A linear actuator opens and shuts the drone's belly cargo door. The door hangs on two plates, and I need the piece between them that the actuator pushes on.

Datum is the door's hinge axis, door shut. The plates are 3 mm thick with 77 mm between their inner faces. Each has a slot 12.2 mm long and 14.2 high, centred 59 ahead and 38 above. The actuator's rod is 8 mm round with a 4.1 mm cross hole, and ends 5 mm past it. That hole must sit 54 ahead and 59 above, on the centre line. The actuator's fixed end is 42 behind and 79 above. The door swings down 45°, so the rod turns in the joint. A cargo tray's end wall begins 71 ahead.

The actuator can push or pull 900 N. It's dry but cold in there. Quantity: 30 a year.

900 N is modest if the sections are thick, so a solid PA12 powder print does it. It comes with its tenons and fork in one piece.

The body fills the 77 mm between the plates and is 22 mm long and 24 high. Loaded at mid-span it sees 900 × 77 / 4 = 17,300 N·mm over 1,936 mm³, or 9 MPa. A 12 by 14 mm tenon passes through each plate, with 0.1 mm a side for glue. The front face ends at 70, 1 mm short of the tray.

On top is a 20 mm wide fork with an 8.6 mm gap for the rod. Each ear is 5.7 mm thick, so the pin presses with 900 / (2 × 5.7 × 4) = 20 MPa, which nylon bears. The gap's floor is 8 mm below the pin. The rod's end corner swings at √(5² + 4²) = 6.4 mm, so it turns freely.

The model, in build123d:

```python
"""Door yoke. x across, y forward, z up; with the door shut, its hinge axis lies at y = -40, z = 319."""

from build123d import *

DOOR_ARM_X = 40
DOOR_ARM_T = 3
YOKE = ((8, 30), (345, 369))  # the block between the door's beams that the actuator pulls: y, z
YOKE_TENON = (12, 14)
DOOR_LUG = Vector(0, 14, 378)
ACTUATOR_ROD = 8
BRACKET = (20, 22, 3)  # the first is the fork's width; the others aren't used here
FAR = 2000


def block(x=(-FAR, FAR), y=(-FAR, FAR), z=(-FAR, FAR)):
    (x0, x1), (y0, y1), (z0, z1) = sorted(x), sorted(y), sorted(z)
    return Solid.make_box(x1 - x0, y1 - y0, z1 - z0, Plane((x0, y0, z0)))


def middle(ends):
    return sum(ends) / 2


def door_block(sizes, tenon):
    """It lies between the door's beams, with a tenon through each."""
    ys, zs = sizes
    with BuildPart() as part:
        with Locations((0, middle(ys), middle(zs))):
            Box(2 * DOOR_ARM_X - DOOR_ARM_T, ys[1] - ys[0], zs[1] - zs[0])
            Box(2 * DOOR_ARM_X + DOOR_ARM_T, *tenon)
    return part.part


(aft, front), (_, high) = YOKE
with BuildPart() as yoke:
    add(door_block(YOKE, YOKE_TENON))
    with BuildSketch(Plane.YZ):  # the actuator's clevis
        Polygon((aft, high), (front, high), (front, high + 4), (DOOR_LUG.Y + 6, DOOR_LUG.Z + 7), (aft, DOOR_LUG.Z + 7), align=None)
        with Locations((DOOR_LUG.Y, DOOR_LUG.Z)):
            Circle(2.05, mode=Mode.SUBTRACT)
    extrude(amount=BRACKET[0] / 2, both=True)
    add(block((-ACTUATOR_ROD / 2 - 0.3, ACTUATOR_ROD / 2 + 0.3), z=(high + 1, FAR)), mode=Mode.SUBTRACT)

result = yoke.part
```
